A sheet hood closes the top of a palletizer's portal beam. It needs something to rest on between the beam's two upper tubes.

Take the tubes' top faces as zero height and the middle between them as the centre.
- Tubes: 50.8 mm wide, centres 599.2 mm apart, with an M6 thread on each centre line.
- Hood: 1.9 mm sheet, 16 kg, carried at two places. Its flat top is 400 mm wide with the underside at 138.1 mm. From there it slopes down to 325 mm from the centre, just above the tubes.
- Two M5 screws, 120 mm to each side of the centre, hold the hood down from above. Nobody can reach a nut below.
- Nobody stands on the hood.
- Indoors, damp; 120 a year.

With no access from below, the hood's M5 screws need threads in this part. Plate of 4.76 mm gives six turns of M5, so I use that and tap it directly.

A 30 mm wide strip of S235 is laser cut and folded four times: two feet, two slopes and a flat top that meets the hood's underside at 138.1 mm. The slopes stay inside the hood's own, so only the flat top bears and small errors of angle don't matter. Each foot is 30 mm long and lies on its tube, with a 7.5 mm hole for the M6 screw; the extra play takes up the spread of a welded beam.

Each bow carries 8 kg. Even as a plain beam with all of that in the middle, it sees 80 N x 600 / 4 = 12,000 N mm on 113 mm³, or 106 MPa. Powder coat protects it.

The part in CadQuery (millimetres):

```python
"""Hood bow. Stands on the upper chords, the beam's two upper tubes, under each end of a hood.

Their top faces lie at z = 260, and the middle between them at x = 67.
"""

import math

import cadquery as cq

T2 = 1.9
T5 = 4.76
T6 = 6.35
INCH = 25.4
BEND_RADIUS = 6
BEAM_X, BEAM_SHOULDER, BEAM_H, BEAM_CLIP = (-258, 392), 260, 400, 125
BEAM_MID = sum(BEAM_X) / 2
UPPER_CHORD = (2 * INCH, 3 * INCH, T6)

# Half the distance between the screws, which stand on the middles of the chords
screw = (BEAM_X[1] - BEAM_X[0] - UPPER_CHORD[0]) / 2
end, foot, shoulder = screw + 14, screw - 16, screw - BEAM_CLIP
foot_top, bow_top = BEAM_SHOULDER + T5, BEAM_H - T2

# The bends of the underside lie nearer to the middle than those of the upper side
slope = math.atan2(bow_top - foot_top, foot - shoulder)
shift = T5 * math.tan(slope / 2)

upper = [(end, foot_top), (foot, foot_top), (shoulder, bow_top)]
under = [(end, BEAM_SHOULDER), (foot - shift, BEAM_SHOULDER), (shoulder - shift, bow_top - T5)]
outline = (
    upper
    + [(-x, z) for x, z in reversed(upper)]
    + [(-x, z) for x, z in under]
    + under[::-1]
)

bow = (
    cq.Workplane("XZ", origin=(BEAM_MID, 0, 0))
    .polyline(outline)
    .close()
    .extrude(15, both=True)
)

# Bends: the inner radius, and the outer one around it
for side in (-1, 1):
    for (x, z), radius in [
        (upper[1], BEND_RADIUS),
        (under[1], BEND_RADIUS + T5),
        (under[2], BEND_RADIUS),
        (upper[2], BEND_RADIUS + T5),
    ]:
        corner = (BEAM_MID + side * x, 0, z)
        bow = bow.edges(cq.selectors.NearestToPointSelector(corner)).fillet(radius)

above = cq.Workplane("XY", origin=(BEAM_MID, 0, BEAM_H))
bow = bow.copyWorkplane(above).pushPoints([(-120, 0), (120, 0)]).hole(5)
bow = bow.copyWorkplane(above).pushPoints([(-screw, 0), (screw, 0)]).hole(7.5)

result = bow
```
